- Two of these carry a control cabinet above a steel deck, one under its front edge and one under its back edge.
- Datum: the rail's outer face, the deck, and the cabinet's middle.
- The cabinet's floor lies 75 mm above the deck.
- M12 bolts come down from inside the cabinet, 700 mm either side of the middle and 38 mm behind the outer face. They go on into the deck. A spacer tube of 22 mm diameter stands round each, inside the plinth.
- End plates close the plinth; their inner faces are 802 mm from the middle.
- The cabinet weighs 450 kg and is set down by a fork truck with tines up to 100 x 25 mm, from front or back.
- The deck is hosed down. 24 rails a year.

A channel gives the cabinet a wide foot and still leaves its inside open, so the spacers can be put in from the back. I cut it from 4 mm S235 and bend it twice, to 75 mm high with 60 mm flanges. The length of 1,604 mm fits between the end plates.

Three slots of 110 x 31 mm go through the web, one in the middle and one 585 mm to each side. They pass a 100 x 25 tine with room to steer it. The cabinet is lifted by the two outer slots only, with the tines 1,170 mm apart between centres. Tines 100 mm wide then measure 1,270 mm over their outer edges. Many small trucks have a carriage of only 1,000 to 1,150 mm, so the lift needs a truck with a carriage at least 1,270 mm wide. With one tine in the middle slot and one at the side, nearly all the weight would lie over the middle tine and the cabinet could tip, so the middle slot must be marked "not for lifting" on both rails. Lifted on the outer two, each slot's upper edge takes about 1.1 kN. The 22 mm of web above it works together with the flange as an angle, and over 110 mm the stress is only about 30 MPa.

The bolt holes are 13.5 mm and go through both flanges. The spacers between them take the bolts' clamping force, which would otherwise press the open channel together.

The model, in OpenSCAD:

```openscad
/* Plinth rail. */

$fn = 96;

CLEARANCE = 13.5;  // M12, ISO 273
CABINET_X = [1880, 3496];
PLINTH_H = 75;
PLINTH_W = 60;
PLINTH_T = 4;
FORK_SLOTS = [-585, 0, 585];
CABINET_MID = (CABINET_X[0] + CABINET_X[1]) / 2;
BEND_R = 5;  // inside
PLINTH_L = 2 * (CABINET_X[1] - CABINET_MID - 6);
PLINTH_BOLTS = [for (x = [-700, 700]) [x, 38]];
eps = 0.01;

// A block from x0 to x1 and y0 to y1, rounded at its two corners on x0.
module round_backed(x0, x1, y0, y1, radius) {
    hull() {
        for (y = [y0 + radius, y1 - radius])
            translate([x0 + radius, y]) circle(radius);
        translate([x1 - 1, y0]) square([1, y1 - y0]);
    }
}

// The section of the bent sheet, in (y, z).
module folded() {
    difference() {
        round_backed(0, PLINTH_W, 0, PLINTH_H, BEND_R + PLINTH_T);
        round_backed(PLINTH_T, PLINTH_W + 1, PLINTH_T, PLINTH_H - PLINTH_T, BEND_R);
    }
}

module pane(size, radius) {
    offset(r = radius) offset(delta = -radius) square(size, center = true);
}

module plinth_rail() {
    difference() {
        rotate([90, 0, 90])
            linear_extrude(PLINTH_L, center = true) folded();

        for (x = FORK_SLOTS)
            translate([x, PLINTH_T + eps, PLINTH_H / 2])
                rotate([90, 0, 0])
                    linear_extrude(PLINTH_T + 2 * eps) pane([110, PLINTH_H - 44], 4);

        // They go through the deck into nut plates.
        for (p = PLINTH_BOLTS)
            translate([p[0], p[1], -eps])
                cylinder(d = CLEARANCE, h = PLINTH_H + 2 * eps);
    }
}

plinth_rail();
```
